- Holds one battery down in its tray on a field machine.
- Battery: 6 kg, 229 mm long in the strap's direction and 138 mm high, standing on the tray's floor. Across the strap, the tray's outer wall and a stop on its floor hold it.
- Foam pads go between strap and battery, 6 mm thick on top and 3 mm at each end. They should be squeezed by 30%.
- Floor: M5 threads 137 mm to each side of the battery's middle.
- Room: the tray's walls stand 181 mm from the middle, and the cover's inside is 167 mm above the floor.
- Jolts of 3 g in any direction. Dry, but condensation occurs.
- 80 a year.

The pads decide the inside sizes. Squeezed by 30%, 6 mm becomes 4.2 and 3 mm becomes 2.1. So the strap is 142.2 mm high and 233.2 mm long inside, and grips the battery without play or metal contact.

It is a 40 mm strip of 2 mm DC01, laser-cut and folded four times into a hat shape, with a 5.5 mm hole in each foot. This soft sheet takes the 2 mm inner radius easily.

A 3 g jolt upward is about 180 N, or 90 N a foot. From screw to leg is 19 mm, which gives 1.7 N m, or 74 MPa even across the foot's hole.

Lengthwise the strap alone is too weak. The same 180 N then pushes on one leg, about 69 mm above the floor. With both feet held, that gives about 7 N m at the leg's foot, or 260 MPa, and DC01 may yield at 140 MPa. So the tray's designer is asked for a stop at each end of the battery, beside the strap: an angle of 2 mm sheet, 60 mm wide and 25 mm high, its 20 mm foot turned away from the battery and welded to the floor, and its upright within 0.5 mm of the battery. Even with the 180 N at its upper edge, it bears 4.5 N m, or 112 MPa. The strap is only 40 mm wide, which leaves 84 mm of the battery's end free on each side of it, enough for the stop. The tray still lacks these two end stops, and until it has them the 3 g lengthwise isn't met.

The feet end 155 mm from the middle, clear of the tray's walls. Zinc plating is enough under the cover.

The part in FreeCAD (millimetres):

```python
"""Battery strap."""

import FreeCAD as App
import Part
from FreeCAD import Vector

X = Vector(1, 0, 0)
Y = Vector(0, 1, 0)
Z = Vector(0, 0, 1)
SIDES = (1, -1)  # left, right
SHEET = 2
CLEAR = {3: 3.4, 4: 4.5, 5: 5.5, 6: 6.6, 8: 9, 10: 11, 12: 13, 20: 20.5}
BATTERY = (208, 229, 138)
STRAP_WIDTH = 40
STRAP_FOOT = 34
STRAP_SCREW = 137
BATTERY_PLAY = 2.1
STRAP_GAP = 4.2


def turn(vector, angle):
    """The vector turned in the XZ plane, from X towards Z."""
    return App.Rotation(Vector(0, -1, 0), angle).multVec(vector)


def band(start, heading, moves, thickness):
    """The section of a folded strip, which lies left of its path. A move is a length, or (angle, inner radius)."""
    point = start
    first = Part.LineSegment(point, point + turn(heading, 90) * thickness).toShape()
    right_edges, left_edges = [], []
    for move in moves:
        left = turn(heading, 90)
        if isinstance(move, tuple):
            angle, radius = move
            centre = point + left * (radius + thickness if angle > 0 else -radius)
            for side, edges in ((0, right_edges), (thickness, left_edges)):
                arm = point + left * side - centre
                edges.append(Part.Arc(*[centre + turn(arm, angle * part) for part in (0, 0.5, 1)]).toShape())
            point, heading = centre + turn(point - centre, angle), turn(heading, angle)
        else:
            for side, edges in ((0, right_edges), (thickness, left_edges)):
                corner = point + left * side
                edges.append(Part.LineSegment(corner, corner + heading * move).toShape())
            point = point + heading * move
    last = Part.LineSegment(point, point + turn(heading, 90) * thickness).toShape()
    return Part.Face(Part.Wire(right_edges + [last] + left_edges[::-1] + [first]))


def make_battery_strap():
    half, leg = BATTERY[1] / 2 + BATTERY_PLAY, BATTERY[2] + STRAP_GAP - 3 * SHEET
    moves = [STRAP_FOOT, (90, SHEET), leg, (-90, SHEET), 2 * (half - SHEET), (-90, SHEET), leg, (90, SHEET), STRAP_FOOT]
    start = Vector(-half - 2 * SHEET - STRAP_FOOT, -STRAP_WIDTH / 2, 0)
    strap = band(start, X, moves, SHEET).extrude(Y * STRAP_WIDTH)
    for s in SIDES:
        strap = strap.cut(Part.makeCylinder(CLEAR[5] / 2, SHEET, Vector(s * STRAP_SCREW, 0, 0), Z))
    return strap


result = make_battery_strap()
Part.show(result)
```
